During launch a folded solar wing is bolted to the satellite's side at one point. In orbit a release nut lets the bolt go, and the wing must part at once after months of contact. This is the body's half of that joint; one a year.

Measured outward from the panel's face, on the bolt's axis, in mm:
- Honeycomb panel 21 thick, with a 20.6 bore and M5 inserts 24 to each side.
- The wing's titanium cone, 90 degrees included, is 24 across at +24 and ends 14 across at +19. A flange 62 across stands behind it.
- The release nut comes from inside the panel: M12 thread 14 long, a 21 shoulder, and a nose 10 across that reaches 34 past the shoulder.
- The M6 bolt pulls with 3 kN. The wing adds 420 N in any direction.
- A spring plunger, M8 with 4.5 of thread and a 10 body, must push on the wing's flange. Its hexagon, 11 across flats, lies 16 to 22 above its seat.

3 kN must not squeeze the honeycomb. So a sleeve 20 across goes right through the panel and stands 0.5 proud inside, where the nut's shoulder bears on it. With the M12 thread in it, 201 mm² remain: 15 MPa.

The shape is round, so I turn it from 6061-T6, from both ends. The seat is a 45 degree flank, open to 24 at the rim. It centres the wing and takes side load, yet is too steep to stick. Hard anodising keeps the aluminium from cold-welding to the titanium.

Below the flank a 10.2 bore clears the nut's nose. A flange 62 across and 5 thick spreads the load on the skin and takes the two M5 screws. The plunger is screwed into the same flange at 23 from the axis. Its body clears the 30 mm hub by 3 mm, and the corners of its hexagon clear it by 1.6 mm as it is screwed in. It still presses well inside the wing's flange.

The model, in FreeCAD:

```python
"""Hold-down cup. Its sleeve reaches through the panel, so that the release nut clamps metal and not honeycomb."""

import FreeCAD as App
import Part
from FreeCAD import Vector

CLEAR = {3: 3.4, 4: 4.5, 5: 5.5, 6: 6.6, 8: 9, 12: 13.5, 16: 17.5}  # ISO 273 medium
SKIN, CORE = 0.5, 20
PANEL = CORE + 2 * SKIN
HOLD_FLANGE_D, HOLD_FLANGE_T, HOLD_SCREWS, HOLD_D, HOLD_CUP_H = 62, 5, 48, 30, 24
HOLD_MOUTH = 24
HOLD_SPIGOT = 20
HOLD_SLEEVE_L = PANEL + 0.5
RELEASE_THREAD = 14
KICK_R = 23
KICK_D = 8
UP, DOWN = Vector(0, 0, 1), Vector(0, 0, -1)


def tapped(d, depth, origin, z=UP):
    """A thread from the origin downward, against z."""
    return Part.makeCylinder(d / 2, depth, origin, -z)


def half_section(*points):
    """Radius and height of a round piece, to be revolved about z."""
    corners = [Vector(r, 0, h) for r, h in points]
    return Part.Face(Part.makePolygon(corners + corners[:1]))


HOLD_HOLES = [(0, -HOLD_SCREWS / 2), (0, HOLD_SCREWS / 2)]
HOLD_BORE, KICK_SEAT = 10.2, Vector(KICK_R, 0, HOLD_FLANGE_T)
HOLD_THROAT_Z = HOLD_CUP_H - (HOLD_MOUTH - HOLD_BORE) / 2

bore, sleeve = HOLD_BORE / 2, HOLD_SPIGOT / 2
cup = half_section((bore, -HOLD_SLEEVE_L), (sleeve - 0.5, -HOLD_SLEEVE_L), (sleeve, 0.5 - HOLD_SLEEVE_L), (sleeve, 0), (HOLD_FLANGE_D / 2, 0),
                   (HOLD_FLANGE_D / 2, HOLD_FLANGE_T), (HOLD_D / 2, HOLD_FLANGE_T), (HOLD_D / 2, HOLD_CUP_H),
                   (HOLD_MOUTH / 2, HOLD_CUP_H), (bore, HOLD_THROAT_Z)).revolve(Vector(0, 0, 0), UP, 360)
cup = cup.cut(tapped(12, RELEASE_THREAD + 4, Vector(0, 0, -HOLD_SLEEVE_L), DOWN))
for x, y in HOLD_HOLES:
    cup = cup.cut(Part.makeCylinder(CLEAR[5] / 2, HOLD_FLANGE_T, Vector(x, y, 0)))
cup = cup.cut(tapped(KICK_D, HOLD_FLANGE_T, KICK_SEAT))

result = cup
Part.show(result)
```
